Skewed rollers push cartons sideways on a conveyor, so that a robot finds each one in the same place. This part is what they slide along.

Requirements:
- Datum: face of the end stop, measuring back toward the infeed. The conveyor ends 1,146 mm from there.
- Three brackets stand behind it at 98, 588 and 1,078 mm. Each is 3 mm thick with a hole for an M6 x 12 screw, 48 mm above the rollers.
- Cartons weigh up to 20 kg, are at least 200 mm high, and rub with a friction of about 0.3.
- Its face may give way by 1 mm at most.
- No screw or edge may catch the board.
- Indoors; 300 a year.

A carton presses with 20 x 9.81 x 0.3 = 59 N at most, midway between brackets 490 mm apart. A bar of 30 x 12 mm in 6061-T6 then bends by about 0.5 mm, counted as if it were hinged at the brackets, which is half of what is allowed.

Flat bar with rounded edges can be bought in this size, so it is sawn, drilled, countersunk, tapped and anodised. The 0.5 mm radii along it and the broken ends keep its outer edges from cutting into the board.

It is 1,138 mm long: it starts at the end stop and runs to 8 mm short of the conveyor's end, so a carton is led from the moment it arrives.

The bar carries its own M6 threads. A 12 mm screw passes 3 mm of bracket and goes 9 mm into the bar, so it ends 3 mm behind the sliding face. The threads run right through, and plain 6 mm mouths in that face would be sharp, where the board rubs across them. Each is countersunk there to 7 mm before the bar is anodised.

CAD program (build123d, mm):

```python
"""Side guide. The origin is the middle of the bar: the end stop's face is at x = 569, the sliding face at y = -6, and z points up.
GUIDE gives its places in the whole cell, where the end stop's face is at x = -822."""

from types import SimpleNamespace as Sizes
from build123d import *

EDGE_BREAK = 0.3  # on the edges of the sawn ends
BAR_EDGE = 0.5  # radius on the long edges of flat bar
MOUTH_EDGE = 0.5  # countersinks the threads to 7 mm in the sliding face
GUIDE = Sizes(t=12, h=30, x=(-1960, -822), y=166, z=968, brackets=(-1900, -1410, -920), screws_y=(226, 244), bracket_w=30, bracket_t=3)
UNDER = (Align.CENTER, Align.CENTER, Align.MAX)
Y = Vector(0, 1, 0)
Z = Vector(0, 0, 1)


def at(point, out, x_dir=None):
    """A place whose z points out of the work."""
    return Plane(point, x_dir=x_dir, z_dir=out).location


def grid(xs, ys, z, out=Z):
    return [at((x, y, z), out) for x in xs for y in ys]


def holes(places, d, depth):
    with Locations(*places):
        Cylinder(d / 2, depth, align=UNDER, mode=Mode.SUBTRACT)


with BuildPart() as bar:
    Box(GUIDE.x[1] - GUIDE.x[0], GUIDE.t, GUIDE.h)
    fillet(bar.edges().filter_by(Axis.X), BAR_EDGE)
    chamfer(bar.edges().filter_by(Plane.YZ), EDGE_BREAK)
    holes(grid([x - sum(GUIDE.x) / 2 for x in GUIDE.brackets], [GUIDE.t / 2], 0, Y), 6, GUIDE.t)
    chamfer(bar.edges().filter_by(GeomType.CIRCLE).group_by(Axis.Y)[0], MOUTH_EDGE)

result = bar.part
```
